If a welding robot's control fails, this piece on the turning deck must strike a fixed crush buffer half a degree after 165° of travel either way. It sits on an upright flat 183 mm in front of the axis; with heights from the deck's underside, the flat has M10 threads 31 mm up at ±20 mm and reamed Ø12 holes 13 mm up at ±24 mm. The two Ø36 buffers stand behind the axis at 200 mm radius, 22 mm below the deck's underside, with their faces 41 mm either side of the rear centre line, and each pushes back with 21 kN; a fixed housing's top lies 44 mm below the underside, and 300 pieces are needed a year.

The piece has to carry 21 kN from a point below its seat without yielding. I mill it from C45 flat bar, 34 mm thick, which covers most of the buffer's 36 mm face.

A tongue reaches 39 mm below the deck's underside and stays 5 mm above the housing. At contact the deck is 14.5° short of half a turn, so the tongue's flanks lean by that angle and meet the buffers squarely. This makes it 10 mm wide at the seat and 27.5 mm at the front. At its root the bending stress is about 240 MPa, below C45's yield of some 300 MPa.

Two Ø12 dowels take the shear. The force acts 35 mm below them, so each carries about 18 kN, or 160 MPa. Both are round and both must bear, so their holes are held to a position of 0.02 mm. The M10 screws, with sunk heads, hold the piece on the flat.

The model, in build123d:

```python
"""J1 stop, drawn lying on its seat: y is the height from the deck's underside, and z runs forward from the upright flat."""

import math
from functools import cache
from typing import NamedTuple
from build123d import *

TRAVEL = {"J1": (-165, 165), "J2": (-75, 135), "J3": (-170, 83), "J4": (-180, 180), "J5": (-130, 130), "J6": (-360, 360)}
LEAD = 0.5  # lead-in chamfer of bores and spigots
POINT = 140  # drill point, degrees
PITCH = {3: 0.5, 4: 0.7, 5: 0.8, 6: 1, 8: 1.25, 10: 1.5, 12: 1.75, 14: 2, 16: 2}
CLEAR = {3: 3.4, 4: 4.5, 5: 5.5, 6: 6.6, 8: 9, 10: 11, 12: 13.5, 14: 15.5, 16: 18}
SUB = Mode.SUBTRACT


def grid(us, vs):
    return [(u, v) for u in us for v in vs]


def oblong(u0, u1, v0, v1, r=0):
    return [(u0, v0, r), (u1, v0, r), (u1, v1, r), (u0, v1, r)]


def level(z, way=1, x=0, y=0):
    """A plane that looks up (1) or down (-1)."""
    return Plane((x, y, z), (1, 0, 0), (0, 0, way))


def side(y, way, x=0, z=0):
    """A plane that looks along y, with u along x."""
    return Plane((x, y, z), (1, 0, 0), (0, way, 0))


def front(x, way=1, y=0, z=0):
    """A plane that looks along x, with v along z."""
    return Plane((x, y, z), (0, way, 0), (way, 0, 0))


def outline(points, plane=Plane.XY):
    """A face within corners (u, v), or (u, v, radius) where they are rounded."""
    corners, ends, edges = [Vector(*p[:2]) for p in points], [], []
    for k, p in enumerate(points):
        at, r = corners[k], p[2] if len(p) > 2 else 0
        a, b = (corners[k - 1] - at).normalized(), (corners[(k + 1) % len(points)] - at).normalized()
        half = math.radians(a.get_angle(b)) / 2
        ends.append((at + a * (r / math.tan(half)), at + (a + b).normalized() * (r / math.sin(half) - r), at + b * (r / math.tan(half))) if r else (at, None, at))
    for (start, middle, end), following in zip(ends, ends[1:] + ends[:1]):
        if middle is not None:
            edges.append(Edge.make_three_point_arc(start, middle, end))
        if (following[0] - end).length > 1e-6:
            edges.append(Edge.make_line(end, following[0]))
    face = Face(Wire(edges))
    return plane.location * (face if face.normal_at().Z > 0 else -face)


def disc(d, plane=Plane.XY, at=(0, 0)):
    return plane.location * Pos(*at) * Face(Wire.make_circle(d / 2))


def spin(profile, plane=Plane.XY, mode=Mode.ADD):
    """Revolves corners (radius, height) about the plane's normal."""
    return revolve(outline(profile, Plane(plane.origin, plane.x_dir, -plane.y_dir)), Axis(plane.origin, plane.z_dir), mode=mode)


def pad(sketch, plane, start, end, mode=Mode.ADD):
    """Extrudes corners, or a circle of that diameter, between two heights over the plane."""
    at = plane.offset(start)
    return extrude(outline(sketch, at) if isinstance(sketch, list) else disc(sketch, at), end - start, plane.z_dir, mode=mode)


class Flat(NamedTuple):
    """A face: all that stands over it, within the sketch and outside the island's diameter, is cut away."""
    plane: Plane
    sketch: list | float
    height: float
    island: float = 0


class Bore(NamedTuple):
    """Steps (diameter, depth); fits: the diameters that are H7, with a lead-in at each mouth."""
    plane: Plane
    steps: list
    fits: tuple = ()


class Groove(NamedTuple):
    """A face groove for an O-ring."""
    plane: Plane
    bore: float
    cord: float

    width = property(lambda self: self.cord * 1.4)
    depth = property(lambda self: self.cord * 0.8)


class Holes(NamedTuple):
    """Equal holes: "clear", "tap" or "ream"; seat: (diameter, height) of a spot face or counterbore whose floor is the plane."""
    plane: Plane
    at: list
    d: float
    depth: float
    kind: str = "clear"
    through: bool = False
    seat: tuple = ()
    pitch: float = 0

    @property
    def drill(self):
        return self.d - 0.15 if self.kind == "ream" else round(self.d - self.pitch, 2)

    @property
    def drill_depth(self):
        return self.depth if self.through else self.depth + (0.6 if self.kind == "ream" else 3 * self.pitch)

    def places(self, lift=0.0):
        return [self.plane.location * Pos(u, v, lift) for u, v in self.at]


def clearance(plane, at, m, depth, seat=()):
    return Holes(plane, at, CLEAR[m], depth, "clear", True, seat)


def tapped(plane, at, m, depth, through=False, seat=(), pitch=0):
    return Holes(plane, at, m, depth, "tap", through, seat, pitch or PITCH[m])


def machine(*features):
    """Cuts features into the part that is being built."""
    for f in features:
        if isinstance(f, Flat):
            face = outline(f.sketch, f.plane) if isinstance(f.sketch, list) else disc(f.sketch, f.plane)
            extrude(face.cut(disc(f.island, f.plane)).faces() if f.island else face, f.height, f.plane.z_dir, mode=SUB)
        elif isinstance(f, Groove):
            spin(oblong(f.bore / 2, f.bore / 2 + f.width, -f.depth, 0), f.plane, SUB)
        elif isinstance(f, Bore):
            profile, top = [(0, 0)], 0
            for d, depth in f.steps:
                profile += [(d / 2 + LEAD, -top), (d / 2, -top - LEAD)] if d in f.fits else [(d / 2, -top)]
                profile, top = profile + [(d / 2, -depth)], depth
            spin(profile + [(0, -top)], f.plane, SUB)
        else:
            profile = [(0, f.seat[1]), (f.seat[0] / 2, f.seat[1]), (f.seat[0] / 2, 0)] if f.seat else [(0, 0)]
            profile += [(f.d / 2, 0), (f.d / 2, -f.depth if f.kind == "tap" else -f.drill_depth)]
            if f.kind == "tap" and not f.through:
                profile += [(f.drill / 2, -f.depth), (f.drill / 2, -f.drill_depth)]
            profile += [(0, -f.drill_depth - (0 if f.through else f.drill / 2 / math.tan(math.radians(POINT / 2))))]
            hole = spin(profile, mode=Mode.PRIVATE)
            add([place * hole for place in f.places()], mode=SUB)


class Buffer(NamedTuple):
    """A crush buffer: aluminium honeycomb between a steel disc with a stud and a polyurethane pad. It gives way at an even 21 MPa over 70% of the honeycomb's height.
    One is screwed into each flank of a cast lug. It bears a drive's peak torque unharmed, and is renewed after a crash."""
    d: int
    height: int
    screw: int
    stud: int

    core = property(lambda self: self.height - BUFFER_DISC - BUFFER_PAD)
    kilonewtons = property(lambda self: 0.021 * math.pi / 4 * self.d ** 2)
    stroke = property(lambda self: 0.7 * self.core)


BUFFER_DISC, BUFFER_PAD = 2, 2
BUFFER = Buffer(36, 30, 8, 10)
J1_OVERRUN = 0.5
J1_LUG_HALF = 11
J1_LUG_FOOT = 149
J1_LUG_TOP = 186
DISC_BOTTOM = 190
NOSE_X = 183  # seat of the J1 stop
TURNTABLE_NOSE = Flat(front(NOSE_X, z=DISC_BOTTOM), oblong(-60, 60, -8, 46), 14)
TURNTABLE_STOP_SCREWS = tapped(TURNTABLE_NOSE.plane, grid((-20, 20), (31,)), 10, 19)
TURNTABLE_STOP_DOWELS = Holes(TURNTABLE_NOSE.plane, grid((-24, 24), (13,)), 12, 20, "ream")
J1_STOP_THICK, J1_STOP_ROOT, J1_STOP_END = 34, J1_LUG_TOP - DISC_BOTTOM, J1_LUG_FOOT + 2 - DISC_BOTTOM
J1_STOP_ANGLE = math.radians(180 - TRAVEL["J1"][1] - J1_OVERRUN)  # from the base's lug, as it meets the buffer
J1_STOP_SIDE = [(17, J1_STOP_END, 2), (17, J1_STOP_ROOT, 8.5), (36, 2, 5), (34, 44, 8)]
J1_STOP_OUTLINE = [*J1_STOP_SIDE, *((-u, v, r) for u, v, r in J1_STOP_SIDE[::-1])]
J1_STOP_FLANK = [(((NOSE_X + z) * math.sin(J1_STOP_ANGLE) - J1_LUG_HALF - BUFFER.height) / math.cos(J1_STOP_ANGLE), z) for z in (0, J1_STOP_THICK)]
J1_STOP_FLANKS = [Flat(side(J1_STOP_ROOT + 1, -1), [(way * u, z) for u, z in (*J1_STOP_FLANK, (24, J1_STOP_THICK), (24, 0))], J1_STOP_ROOT + 1 - J1_STOP_END) for way in (1, -1)]
J1_STOP_SEAT = 19
J1_STOP_HOLES = clearance(level(J1_STOP_SEAT), TURNTABLE_STOP_SCREWS.at, 10, J1_STOP_SEAT, (17.5, J1_STOP_THICK - J1_STOP_SEAT))
J1_STOP_DOWELS = Holes(level(J1_STOP_THICK), TURNTABLE_STOP_DOWELS.at, TURNTABLE_STOP_DOWELS.d, J1_STOP_THICK, "ream", True)


@cache
def make_j1_stop():
    with BuildPart() as block:
        pad(J1_STOP_OUTLINE, Plane.XY, 0, J1_STOP_THICK)
        machine(*J1_STOP_FLANKS, J1_STOP_HOLES, J1_STOP_DOWELS)
    return block.part


result = make_j1_stop()
```
